A conical shroud surrounds our thruster's propeller. Your part carries it from the motor's tail. Zero is the tail's end face, positive aft.

The tail is 56 mm in diameter for 22 mm ahead of zero; in front of that the motor is 65 mm across. A 30 mm boss stands 6 mm proud of the end face, and four M4 threads lie on radius 20, 90° apart. The propeller's hub starts at 11 and its blades at about 17.

The shroud is a separate moulding in glass-filled nylon, joined to yours for good. Its mouth has a tapered rebate, 168.6 mm at 25 down to 161.2 at 36, ending in a ledge with a 158.8 mm opening. Fill the rebate flush with the shroud's inner wall.

Loads: 300 N inward at one support, and 225 N forward over the whole shroud. Water must flow through freely. Salt water, 1,000 sets a year.

The shape is all curves and sits in salt water, so I mould it in PA6-GF30. The hub is a cup over the tail with a 56.2 mm socket, tapered 0.6° for release, and a 4 mm end wall with four 4.5 mm holes. Its outside bulges gently from the motor's 65 mm to 61.5 mm.

Six vanes sweep aft from hub to rim. Each is 4 mm thick on a ridge and thins by 0.75° a side both forward and aft, so the two mould halves part along the ridges. Their edges are rounded.

The vanes end in a band 1.2 mm thick that is spin welded into the rebate. Its rear corner is cut back 0.5 mm to catch weld flash.

If one vane took the 300 N alone, the 38 mm lever to its root would give 11.4 N m. On a section about 21 deep and 3.7 thick that is 42 MPa, which soaked nylon of this grade can bear.

CAD program (FreeCAD, mm):

```python
"""Vaned hub. Z0 is its seat on the tail's end face. The vanes are blended into the hub and into a stretch of the cone, which is then cut back to the band."""

from math import cos, radians, sin, tan
import FreeCAD as App
import Part
from FreeCAD import Vector

CLEARANCE = {3: 3.4, 4: 4.5, 5: 5.5}
CONE_END_D = 65
TAIL_D = 56
BOSS_D = 30
DUCT_M = 4
DUCT_SCREW_R = 20
DUCT_SCREW_ANGLES = (45, 135, 225, 315)
HUB_FRONT, HUB_END, HUB_END_D = -21.8, 4, 61.5
INLET, INLET_D, OUTLET_D, SHROUD_L, SHROUD_T, RIM_R = 25, 171, 120, 76, 2.4, 0.8
OUTLET = INLET + SHROUD_L
VANES, VANE_KNEE, VANE_KNEE_R, VANE_TIP, VANE_BLEND_R = 6, (41, -18.5), 6, 29, 1
VANE_T, VANE_NOSE_R = 4, 1.2
LAP_END, LAP_T = 36, 1.2  # the vanes would lock one moulding in its mould, so they end in a band that lies flush in the shroud's wall
FLASH_TRAP = 0.5
HUB_PLAY, DRAFT = 0.2, 0.75
BORE_DRAFT = 0.6

AXIS = Vector(0, 0, 1)


def polar(radius, angle):
    return radius * cos(radians(angle)), radius * sin(radians(angle))


def polygon_face(points):
    return Part.Face(Part.makePolygon(points + points[:1]))


def half_section(*corners):
    """A section to revolve about Z, from (diameter, z) corners."""
    return polygon_face([Vector(d / 2, 0, z) for d, z in corners])


def shroud_bore(z):
    """Radius of the shroud's inner cone, z from the hub's seat."""
    return (INLET_D + (OUTLET_D - INLET_D) * (z - INLET) / SHROUD_L) / 2 - SHROUD_T


VANE_ROOT_R, HUB_WIDEST = (TAIL_D + HUB_END_D) / 4, HUB_FRONT + VANE_T
VANE_TOE, VANE_HEEL = (VANE_ROOT_R, HUB_END - 3), (shroud_bore(LAP_END) - 3, LAP_END)
VANE_RIDGE = ((CONE_END_D / 2, HUB_WIDEST), (shroud_bore(LAP_END), LAP_END))  # a vane is thickest on this line


def is_rim(face):
    """True for the faces along a vane's fore and aft edges."""
    u0, u1, v0, v1 = face.ParameterRange
    normal = face.normalAt((u0 + u1) / 2, (v0 + v1) / 2)
    return normal.x * normal.z < -0.05


def vane():
    """The vane on +X: a thin wedge fore and aft of its ridge, with round edges. Its tip runs on past the band."""
    (r0, z0), (r1, z1) = VANE_RIDGE
    thin = VANE_T / 2 - SHROUD_L * tan(radians(DRAFT))
    wedge = polygon_face([Vector(r0, y, z0 + z) for y, z in (
        (VANE_T / 2, 0), (thin, SHROUD_L), (-thin, SHROUD_L), (-VANE_T / 2, 0), (-thin, -SHROUD_L), (thin, -SHROUD_L))])
    run = Vector(r1 - r0, 0, z1 - z0).normalize() * INLET_D
    blade = wedge.translated(run * -1).extrude(run * 2)

    past = tuple(heel + (heel - toe) / 10 for heel, toe in zip(VANE_HEEL, VANE_TOE))
    side = polygon_face([Vector(x, -VANE_T, z) for x, z in (
        (VANE_ROOT_R, HUB_FRONT + VANE_BLEND_R), VANE_KNEE, (shroud_bore(VANE_TIP) + 2, VANE_TIP), past, VANE_TOE)])
    side = side.extrude(Vector(0, 2 * VANE_T, 0))
    knee = Vector(VANE_KNEE[0], 0, VANE_KNEE[1])
    side = side.makeFillet(VANE_KNEE_R, [e for e in side.Edges if e.CenterOfMass.distanceToPoint(knee) < 0.1])
    blade = blade.common(side)

    rims = [f for f in blade.Faces if is_rim(f)]
    return blade.makeFillet(VANE_NOSE_R, [e for f in rims for e in f.Edges if abs(e.CenterOfMass.y) > 0.5])


socket, taper, one_vane = TAIL_D + HUB_PLAY, 2 * tan(radians(BORE_DRAFT)), vane()
front, end = ((CONE_END_D - HUB_PLAY / 2) / 2, HUB_FRONT), (HUB_END_D / 2, HUB_END)

arc = Part.Arc(*[Vector(r, 0, z) for r, z in (front, VANE_RIDGE[0], end)]).toShape()
inside = Part.makePolygon([Vector(r, 0, z) for r, z in (
    end, (BOSS_D / 2 + HUB_PLAY, HUB_END), ((BOSS_D + HUB_END * taper) / 2 + HUB_PLAY, 0), (socket / 2, 0),
    ((socket - HUB_FRONT * taper) / 2, HUB_FRONT), front)])
hub = Part.Face(Part.Wire([arc] + inside.Edges)).revolve(Vector(), AXIS, 360)

cone = half_section((2 * shroud_bore(INLET), INLET), (2 * INLET_D, INLET), (2 * INLET_D, OUTLET), (2 * shroud_bore(OUTLET), OUTLET))
cone = cone.revolve(Vector(), AXIS, 360)
cone = cone.makeFillet(RIM_R, [e for e in cone.Edges if isinstance(e.Curve, Part.Circle) and abs(e.Curve.Radius - shroud_bore(INLET)) < 0.01])

vanes = [one_vane.rotated(Vector(), AXIS, (i + 0.5) * 360 / VANES) for i in range(VANES)]
hub = hub.multiFuse([cone] + vanes)

# the vanes' outlines are the small wires in the hub's outside and in the cone's bore
pierced = [f for f in hub.Faces if len(f.Wires) > VANES]
outlines = [w for f in pierced for w in f.Wires if w.BoundBox.DiagonalLength < CONE_END_D]
hub = hub.makeFillet(VANE_BLEND_R, [e for w in outlines for e in w.Edges])

seat = [(2 * (shroud_bore(z) + LAP_T), z) for z in (INLET - 1, LAP_END - FLASH_TRAP)]
envelope = half_section((0, HUB_FRONT), (INLET_D, HUB_FRONT), *seat, (seat[1][0] - 2 * FLASH_TRAP, LAP_END), (0, LAP_END))
hub = hub.common(envelope.revolve(Vector(), AXIS, 360))

hub = hub.cut([Part.makeCylinder(CLEARANCE[DUCT_M] / 2, HUB_END, Vector(*polar(DUCT_SCREW_R, a), 0)) for a in DUCT_SCREW_ANGLES])

result = hub
Part.show(result)
```
